- Four of these, with gaps between them, form the top of a grill's side shelf.
- Each lies across two rails with level tops, 15 mm wide. The rails' outer faces are 404 mm apart, their inner edges 374 mm. The boards are welded to them.
- The four share 265 mm of rail length and may overhang it slightly at the wall end.
- Load: 100 N on the shelf; at worst one board takes all of it at mid-span.
- Plates, wet tools and bare arms touch it, so no raw edge may face up or out.
- Rain must run off. The shelf also hangs folded down beside the cart.
- 120,000 a year.

A flat strip thin enough to be light would sag, so all four edges are turned down 13 mm. The long edges make the beam, and the short ones close the ends flush with the rails' outer faces.

The board is 50 mm wide, 404 mm long and of 0.8 mm DC01. Its section modulus is about 76 mm³. With 100 N at the middle of the 374 mm span, the stress is 100 × 374 / 4 / 76 = 123 MPa, under the 140 MPa minimum yield. Four such boards leave 23 mm gaps, through which rain falls.

The flanges stop 2 mm short of each corner. The corners therefore stay open: the brake can fold all four sides without tearing the metal, and water drains. But the cut ends of the flanges face out there, where a bare arm can brush them, and powder coat alone does not blunt them. The blank's edges are therefore rounded to about 0.3 mm on both faces by rotating brushes before it is folded, while the brushes can still reach them. Of the 0.8 mm thickness only 0.2 mm stays flat between the roundings, so no raw edge faces out.

The blank is cut in a die, brushed on both faces and folded on the brake. It has no holes, as welds hold it, and powder coat covers the edges afterwards.

The part in CadQuery (millimetres):

```python
"""Shelf board. A slat with all four edges turned down."""

import cadquery as cq

THIN = 0.8
BEND_R = 1
SHELF_Y = 202
BOARD_W = 50
BOARD_H = 13


def rounded(width, length, height, r):
    """Block standing on XY, with its two long top edges rounded."""
    return (
        cq.Workplane("XY")
        .box(width, length, height, centered=(True, True, False))
        .edges("|Y and >Z")
        .fillet(r)
    )


def folded(width, height, t, length, r=BEND_R):
    """Bent sheet, centred on the origin and running along Y, with both sides turned down."""
    inside = rounded(width - 2 * t, length, height - t, r)
    return rounded(width, length, height, r + t).cut(inside)


# Not drawn: the blank's edges are brushed to a radius of 0.3 on both faces before folding
x, y = BOARD_W / 2, SHELF_Y
board = folded(2 * x, BOARD_H, THIN, 2 * y - 4).union(
    folded(2 * y, BOARD_H, THIN, BOARD_W - 4).rotate((0, 0, 0), (0, 0, 1), 90)
)

result = board
```
